When the compressor's door opens, the motor is cut off but the belts run down. This cover must keep fingers away from them, to ISO 13857, while letting air through. It comes off only with a tool.

Datum: the subframe's outer side face at its top edge, x outward, y along the guard from its middle, z up.

- Guard case behind it: 628 mm long, roof at z = 255, M6 nuts at x = -15, y = ±270.
- Subframe: side face 35 mm deep, M6 threads at y = ±270, z = -23.
- Rotor shaft: ends at x = -20.
- Pulleys: end at x = -22.5.
- Motor shaft: 38 mm with a key 3 mm proud, ends at x = -10, z = 144, and moves from y = 170 to 215 as the belts are tensioned.
- Room: door foam at x = 10; a cable on the roof reaches x = -40.

The room is dusty. Make 400 a year.

ISO 13857 asks for 20 mm behind a slot 8 mm wide. The rotor shaft and the pulleys keep that distance, but the motor shaft ends only 10 mm behind the cover. So the sheet is slotted in general and blank there.

- **Material.** 1.5 mm DC01, punched on the turret, folded once and powder coated. All slots are 90 x 8 mm, so one tool cuts them.
- **Blank field.** Fourteen slots are left out of a grid of 90. The nearest remaining slot is 21 mm above the key's highest point, wherever the motor stands in its travel.
- **Lip and skirt.** The 30 mm lip lies on the case's roof and stops short of the cable. The skirt runs 35 mm down the subframe's side, so no gap opens along the bottom.
- **Four screw holes of 7.6 mm.** They give M6 screws room for the scatter between case and subframe. With the screw heads, the cover stays about 5 mm from the door's foam.

CAD program (FreeCAD, mm):

```python
"""Guard cover. Its lip lies on the case and its skirt on the subframe; it keeps hands from the belts while they run down, and is blank over the motor shaft's whole travel.
Here x starts at the back of the guard case, so the brief's datum lies at x = 84; y and z are the brief's."""

import FreeCAD as App
import Part
from FreeCAD import Vector
from math import pi, sqrt

X = Vector(1, 0, 0)
Y = Vector(0, 1, 0)
Z = Vector(0, 0, 1)
SIDES = (1, -1)
CLEAR = {4: 4.5, 6: 6.6, 8: 9, 10: 11, 12: 14}
PANEL_T = 1.5
DECK_Z = 720
SLOT_L = 90
SLOT_W = 8
SLOT_PITCH = (100, 13)
MOUNT_H = 40
SUB_W = 580
SUB_T = 5
SUB_RIM = 35
SUB_Z = DECK_Z + MOUNT_H + SUB_T
AIR_END_H = 80
AIR_END = Vector(50, 470, SUB_Z + AIR_END_H)  # the male rotor's axis at the discharge face
BELT_L = 1232
MOTOR_PULLEY_D = 180
ROTOR_PULLEY_D = 125
BELT_SPAN = BELT_L / 4 - pi * (MOTOR_PULLEY_D + ROTOR_PULLEY_D) / 8
BELT_CENTRES = BELT_SPAN + sqrt(BELT_SPAN**2 - (MOTOR_PULLEY_D - ROTOR_PULLEY_D) ** 2 / 8)
SLIDE_T = 12
SLIDE_TRAVEL = (-20, 25)
MOTOR_H = 132
MOTOR_SHAFT_D = 38
BELT_RISE = SLIDE_T + MOTOR_H - AIR_END_H
MOTOR = Vector(200, AIR_END.y + sqrt(BELT_CENTRES**2 - BELT_RISE**2), AIR_END.z + BELT_RISE)  # the shaft's shoulder
GUARD = Vector(206, 650, SUB_Z)
GUARD_L = 628
GUARD_H = 255
GUARD_LIP = 30
GUARD_D, GUARD_SCREW_Y, GUARD_SLOTS_Z, GUARD_SLOTS = SUB_W / 2 - GUARD.x, 270, 140, (15, 6)
GUARD_REACH, KEY_RISE = 20, 3  # nothing that turns lies nearer to a slot of 8, ISO 13857; the motor's key above its shaft
GUARD_ROOF_SCREWS = [Vector(GUARD_D - GUARD_LIP / 2, s * GUARD_SCREW_Y, GUARD_H) for s in SIDES]
GUARD_SKIRT_SCREWS = [Vector(GUARD_D, s * GUARD_SCREW_Y, 12 - SUB_RIM) for s in SIDES]


def drill(shape, d, at, way, depth):
    return shape.cut([Part.makeCylinder(d / 2, depth, p, way) for p in at])


def folded(line, t, length, r=None):
    """Bent sheet, centred on the XZ plane: line is one face of it, the metal lies to its left, r is the inside radius."""
    r, face = r or t, [Vector(x, 0, z) for x, z in line]
    ways = [(b - a).normalize() for a, b in zip(face, face[1:])]
    lefts = [w.cross(Y) for w in (ways[0], *ways, ways[-1])]
    back = [p + (a + b) * (t / (1 + a.dot(b))) for p, a, b in zip(face, lefts, lefts[1:])]
    section = Part.Face(Part.makePolygon([*face, *back[::-1], face[0]]))
    sheet = section.translated(Y * (-length / 2)).extrude(Y * length)
    for k in range(1, len(face) - 1):
        inner, outer = (back[k], face[k]) if ways[k - 1].cross(ways[k]).y < 0 else (face[k], back[k])
        for corner, radius in ((inner, r), (outer, r + t)):
            edge = min(sheet.Edges, key=lambda e: (e.CenterOfMass - corner).Length)
            sheet = sheet.makeFillet(radius, [edge])
    return sheet


def vent_slots(shape, centre, rows, columns, keep):
    """Rows of slots along y, cut through a panel that faces x."""
    half, r = (SLOT_L - SLOT_W) / 2, SLOT_W / 2
    a, b, c, d = Vector(0, -half, -r), Vector(0, half, -r), Vector(0, half, r), Vector(0, -half, r)
    outline = Part.Wire([
        Part.LineSegment(a, b).toShape(),
        Part.Arc(b, Vector(0, half + r, 0), c).toShape(),
        Part.LineSegment(c, d).toShape(),
        Part.Arc(d, Vector(0, -half - r, 0), a).toShape(),
    ])
    slot = Part.Face(outline).translated(centre - X * (2 * PANEL_T)).extrude(X * (4 * PANEL_T))
    places = [Vector(0, (i - (columns - 1) / 2) * SLOT_PITCH[0], (j - (rows - 1) / 2) * SLOT_PITCH[1])
              for i in range(columns) for j in range(rows)]
    return shape.cut([slot.translated(at) for at in places if keep(at)])


shaft = MOTOR - GUARD + Vector(0, sum(SLIDE_TRAVEL) / 2, -GUARD_SLOTS_Z)
reach = MOTOR_SHAFT_D / 2 + KEY_RISE + GUARD_REACH
along, across = reach + (SLIDE_TRAVEL[1] - SLIDE_TRAVEL[0] + SLOT_L) / 2, reach + SLOT_W / 2

cover = folded([(GUARD_D - GUARD_LIP, GUARD_H), (GUARD_D, GUARD_H), (GUARD_D, -SUB_RIM)], PANEL_T, GUARD_L)
cover = vent_slots(cover, Vector(GUARD_D, 0, GUARD_SLOTS_Z), *GUARD_SLOTS,
                   lambda at: abs(at.y - shaft.y) > along or abs(at.z - shaft.z) > across)
for places, way in ((GUARD_ROOF_SCREWS, Z), (GUARD_SKIRT_SCREWS, X)):
    cover = drill(cover, CLEAR[6] + 1, places, way, PANEL_T)

result = cover
Part.show(result)
```
